A robot cell's plinth stands on levelling feet and must be held to the floor against tipping. Four of these do it, 400 a year. Heights are from the floor.

- The plinth's side is an upright steel plate. It has two M8 threads at 32 mm, 44 mm apart.
- Levelling shifts those threads up or down by as much as 5 mm.
- The floor takes one M10 anchor per bracket, tightened from above.
- Pallets slide past 40 mm from the plate; nothing may stick out further.
- A guide strip on the plate starts at 90 mm. It stands out 40 mm, over the anchors, and is screwed on after they're tightened.
- Uplift is 250 N per bracket when the arm hits its end stop.
- Wet cleaning of the floor happens.

An angle does this job: one leg on the plinth, one on the floor. It's laser cut from 4 mm S235, bent once with a 5 mm inside radius and powder coated against wet floors.

The foot reaches 38 mm, just inside the pallets' line. The anchor hole is 24 mm out, where an M10 washer clears both the bend and the foot's edge. At 13 mm it leaves room for a hole that wandered in the concrete. The upright is 60 mm high and stays below the guide strip.

The two M8 holes are upright slots, 9 mm wide with 10 mm between end centres. That covers ±5 mm of levelling, with the foot always flat on the floor.

The bracket is 80 mm long. At the slots 62 mm of width is left, and uplift bends it with 250 × 24 = 6,000 N mm. Over 165 mm³ that's 36 MPa, far below the steel's 235 MPa.

The model, in CadQuery:

```python
"""Anchor bracket. x = 0 lies on the plinth's side plate (the skirt), z = 0 on the floor."""

import cadquery as cq

SKIRT_T = 4
ANCHOR_HOLE = 13
LEVELLING = 10
BRACKET, ANCHOR_OUT, BRACKET_BOLTS = (38, 80, 60), 24, [(-22, 32), (22, 32)]  # foot, length, height
CLEAR = {2: 2.4, 3: 3.4, 4: 4.5, 5: 5.5, 6: 6.6, 8: 9, 10: 11}


def folded(foot, high, length, t, radius):
    """An angle of sheet, bent round the outside corner at the origin."""
    return (
        cq.Workplane("XZ")
        .polyline([(0, high), (0, 0), (foot, 0), (foot, t), (t, t), (t, high)])
        .close()
        .extrude(length / 2, both=True)
        .edges("|Y")
        .edges(cq.selectors.NearestToPointSelector((0, 0, 0)))
        .fillet(t + radius)
        .edges("|Y")
        .edges(cq.selectors.NearestToPointSelector((t, 0, t)))
        .fillet(radius)
    )


def levelling_slots(plane, places, t):
    return (
        cq.Workplane(plane)
        .pushPoints(places)
        .slot2D(LEVELLING + CLEAR[8], CLEAR[8], 90)
        .extrude(t)
    )


foot, length, high = BRACKET
anchor_hole = cq.Workplane("XY").center(ANCHOR_OUT, 0).circle(ANCHOR_HOLE / 2).extrude(SKIRT_T)

result = (
    folded(foot, high, length, SKIRT_T, 5)
    .cut(levelling_slots("YZ", BRACKET_BOLTS, SKIRT_T))
    .cut(anchor_hole)
)
```
